Inside a closed, greased arm, a bracket holds a 52 mm gear motor whose bevel pinion overhangs towards a wheel, and steadies the pinion so that tooth forces of up to 1.1 kN don't bend the motor's shaft. From the motor's axis and the bracket's face towards the wheel, the arm's floor lies 27 mm below, with places for two 5 x 12 mm dowels at 24 mm to each side, 5 mm behind the face, and two M5 screws from below at 24 mm, 15 mm behind it; the pinion's 20 mm hub runs in a bearing of 32 mm outside and 7 mm width at that face, and its set screw lies 12 mm behind it. The motor's face comes 20 mm behind, with a 25 mm pilot and four M5 threads on a 42 mm circle at 45°, side walls stand 92 mm apart, but the nuts and hoses of dosing nozzles, 38 mm to each side and 13 mm behind the face, leave only 64 mm of width, and 300 are made a year.

Bearing, motor pilot and dowels must agree to hundredths, which a folded bracket can't give. I mill a block of aluminium 6061-T6, 60 x 20 x 53 mm, sawn from flat bar.

A 25 mm bore centres the motor. On the same axis a seat of 31.99 mm, 7 mm deep, presses the bearing in right behind the teeth. They overhang its middle by 15 mm, so it bears more than their whole force, and the motor's own bearing a smaller one the other way: with at least 16.5 mm between the two bearings, at most 1.1 x 15 / 16.5 = 1.0 kN, which the motor's data sheet must allow. Four 5.5 mm holes pass the motor's screws, with 2.2 mm of wall left to the bearing's seat.

The foot has two reamed holes, 4.98 mm wide and 9 mm deep, that grip the dowels, and two M5 threads 10 mm deep. The 12 mm screws come through the arm's 4 mm floor and grip 8 mm of them, 1.6 times their diameter, because aluminium threads are weak. At 24 mm to each side they clear the motor's lower screws.

A 6 mm cross hole from one side lets a key reach the pinion's set screw with the motor in place. Inside the arm, the dosing hose that stands before this hole is first pulled out of its fitting.

The part in build123d (millimetres):

```python
"""Motor mount."""

import math
from build123d import *

PLATE = 4  # the arm's floor, on which the mount stands
CLEAR = {3: 3.4, 4: 4.5, 5: 5.5, 6: 6.6, 8: 9}  # clearance holes
PITCH = {3: 0.5, 4: 0.7, 5: 0.8, 6: 1, 8: 1.25}
SEAT_PRESS = 0.01
DOWEL_PRESS = 0.02  # the hole that holds an ISO 2338 m6 dowel is reamed so much under its size
MOTOR_Z = 31
MOTOR_D = 52
MOTOR_PCD = 42
MOTOR_PILOT = 25
MOUNT_Y, MOUNT_T, MOUNT_W, MOUNT_SCREW_AT, MOUNT_PIN_AT, MOUNT_PIN = 40, 20, 60, (24, 55), (24, 45), (5, 12)
BEARING_6804 = (20, 32, 7, 23.8)
CUT = Mode.SUBTRACT
SPACE = {"x": lambda a, u, v: Vector(a, u, v), "y": lambda a, u, v: Vector(u, a, v), "z": lambda a, u, v: Vector(u, v, a)}
UP = (0, 0, 1)


def sin(a):
    return math.sin(math.radians(a))


def cos(a):
    return math.cos(math.radians(a))


def tan(a):
    return math.tan(math.radians(a))


def polar(r, a, about=(0, 0)):
    return (about[0] + r * cos(a), about[1] + r * sin(a))


def ring_of(r, n, start=0, about=(0, 0)):
    return [polar(r, start + 360 * k / n, about) for k in range(n)]


def corners(u, v, about=(0, 0)):
    return [(about[0] + i * u, about[1] + j * v) for i, j in ((-1, -1), (1, -1), (1, 1), (-1, 1))]


def oblong(w, h, r=0, about=(0, 0)):
    return [(*p, r) for p in corners(w / 2, h / 2, about)]


def between(u0, u1, v0, v1, r=0):
    return oblong(u1 - u0, v1 - v0, r, ((u0 + u1) / 2, (v0 + v1) / 2))


def outline(axis, at, points):
    """A closed sketch square to an axis. A third number rounds that corner."""
    spots, parts = [SPACE[axis](at, p[0], p[1]) for p in points], []
    for k, p in enumerate(spots):
        r = points[k][2] if len(points[k]) > 2 else 0
        a, b = (spots[k - 1] - p).normalized(), (spots[(k + 1) % len(spots)] - p).normalized()
        half = a.get_angle(b) / 2
        parts.append([p + a * (r / tan(half)), p + (a + b).normalized() * (r / sin(half) - r), p + b * (r / tan(half))] if r else [p])
    sides = [Edge.make_three_point_arc(*part) for part in parts if len(part) == 3]
    sides += [Edge.make_line(a[-1], b[0]) for a, b in zip(parts, parts[1:] + parts[:1]) if (a[-1] - b[0]).length > 1e-5]
    return Face(Wire(sides))


def slab(axis, a0, a1, *sketches, mode=Mode.ADD):
    """Extrudes sketches along an axis, from a0 to a1."""
    extrude([outline(axis, a0, s) for s in sketches], amount=a1 - a0, dir=SPACE[axis](1, 0, 0), mode=mode)


def block(x0, x1, y0, y1, z0, z1, mode=Mode.ADD):
    slab("z", z0, z1, between(x0, x1, y0, y1), mode=mode)


def rounds(axis, a0, a1, d, centres=((0, 0),), mode=Mode.ADD):
    way = SPACE[axis](1, 0, 0)
    extrude([Face(Wire.make_circle(d / 2, Plane(SPACE[axis](a0, *c), z_dir=way))) for c in centres], amount=a1 - a0, dir=way, mode=mode)


def holes(axis, a0, a1, d, centres=((0, 0),)):
    rounds(axis, a0, a1, d, centres, CUT)


def hole_along(at, way, d, depth):
    extrude(Face(Wire.make_circle(d / 2, Plane(at, z_dir=way))), amount=depth, dir=way, mode=CUT)


def tapped(at, way, d, thread, depth):
    """A blind tapped hole: the thread at its major diameter, and the drilled hole under it."""
    hole_along(at, way, d, thread)
    hole_along(at, way, d - PITCH[d], depth)


MOUNT_SCREWS, MOUNT_PINS = ([(s * x, y) for s in (-1, 1)] for x, y in (MOUNT_SCREW_AT, MOUNT_PIN_AT))
MOTOR_SCREWS = ring_of(MOTOR_PCD / 2, 4, 45)
MOUNT_THREAD, MOUNT_REAMED, PINION_SCREW = (10, 12), (9, 10.5), 52

z0 = PLATE - MOTOR_Z
with BuildPart() as mount:
    block(-MOUNT_W / 2, MOUNT_W / 2, 0, MOUNT_T, z0, MOTOR_D / 2)
    holes("y", 0, MOUNT_T, MOTOR_PILOT)
    holes("y", 0, BEARING_6804[2], BEARING_6804[1] - SEAT_PRESS)  # this bearing spares the motor's shaft most of the bending
    holes("y", 0, MOUNT_T, CLEAR[5], MOTOR_SCREWS)
    holes("x", 0, MOUNT_W, 6, [(PINION_SCREW - MOUNT_Y, 0)])  # for the pinion's set screw
    for x, y in MOUNT_SCREWS:
        tapped((x, y - MOUNT_Y, z0), UP, 5, *MOUNT_THREAD)
    for d, depth in zip((MOUNT_PIN[0] - DOWEL_PRESS, MOUNT_PIN[0] - 0.2), MOUNT_REAMED):
        holes("z", z0, z0 + depth, d, [(x, y - MOUNT_Y) for x, y in MOUNT_PINS])

result = mount.part
```
